This conductor takes one phase, 100 A at 600 V, from the plug-on jaw at the back of a busway unit up to the switch.

Heights are from the busbar's centre, depths from the back's inner face. At the switch it lies on a copper tail, 18 mm wide, whose face is 24 mm in front; an M6 bolt holds it at height 80. The moulding under that tail ends at height 89, and an insulating wall starts at 99.6. Behind the moulding, the way down has an insulating sheet 3 mm in front of the back and the bolt's tip 12.5 mm in front. At height 5 a rib of the moulding reaches back to 6 mm in front, to take the push as the unit is plugged on.

At height 0 it passes rearward through a shroud about 21 mm wide. Two copper fingers, 18 mm wide, grip it from above and below, with 4.1 mm holes 7.7 and 19.7 mm behind. The busbar starts 41.2 mm behind. Indoors, 6,000 a year.

The way leads up over the moulding's edge, down behind it and out through the back. One bent bar does that without a joint on the way. It is ETP copper, 18 x 3 mm, pierced, notched and bent in a progressive die and tin plated, which keeps the bolted joint from oxidising.

The full section carries 100 / 54 = 1.9 A/mm². Beside the 6.6 mm bolt hole 34 mm² is left, or 2.9 A/mm². At 18 mm the bar matches the tail and fingers, and passes the shroud.

There are three bends, each with an inner radius of one thickness, 3 mm, which copper takes without cracking. The top run lies between heights 93.5 and 96.5: 4.5 mm above the moulding's edge and 3 mm below the wall. The long leg rests on the insulating sheet, well behind the bolt's tip, and its 3 mm just fill the room between sheet and rib.

The rear end stops 25.7 mm behind, which holds both rivets and leaves 15.5 mm to the busbar.

The model, in build123d:

```python
"""Long strap. x runs forward and y up from the switch's axis, which lies 49 in front of the back's inner face and 7 below the busbar's centre."""

from build123d import *

DEPTH = 118
T = 1.2
BACK = DEPTH - T
BAR_PITCH = 32
*BAR_Z, GROUND_Z = [422 - i * BAR_PITCH for i in range(4)]
FINGER_Y = DEPTH + 0.5
FINGER_ROOT = 24
FINGER_RIVETS = (6, 18)
INSULATOR_T = 3
AXIS_Y, AXIS_Z = BACK - 49, 351
DECK = -27
CLIP_T = 2
CLIP_BOLT = 21
STRAP_W, STRAP_T = 18, 3
JAW_V = 66
LINE_BASE = (-56, 96)


def bent(points, t, r):
    """Section of a strip whose middle runs through the points, bent to the inner radius r."""
    with BuildSketch() as section:
        with BuildLine():
            FilletPolyline(*points, radius=r + t / 2)
        trace(line_width=t)
    return section.sketch


def strap(points, bolts, root):
    """A bar that ends rearward between two fingers, whose roots begin at x = root."""
    bar = points[-1][1]
    with BuildPart() as part:
        extrude(bent([*points, (root - FINGER_ROOT, bar)], STRAP_T, STRAP_T), STRAP_W / 2, both=True)
        with Locations([Location((points[0][0], v), (0, 90, 0)) for v in bolts]):
            Cylinder(6.6 / 2, STRAP_T, mode=Mode.SUBTRACT)
        with Locations([Location((root - a, bar), (90, 0, 0)) for a in FINGER_RIVETS]):
            Cylinder(4.1 / 2, STRAP_T, mode=Mode.SUBTRACT)
    return part.part


pole = 2

top, rear, turn = DECK + CLIP_T + STRAP_T / 2, AXIS_Y - BACK + INSULATOR_T + STRAP_T / 2, LINE_BASE[1] + 2 * STRAP_T
bolt = JAW_V + CLIP_BOLT

result = strap([(top, bolt - 9), (top, turn), (rear, turn), (rear, BAR_Z[pole] - AXIS_Z)], [bolt], AXIS_Y - FINGER_Y)
```
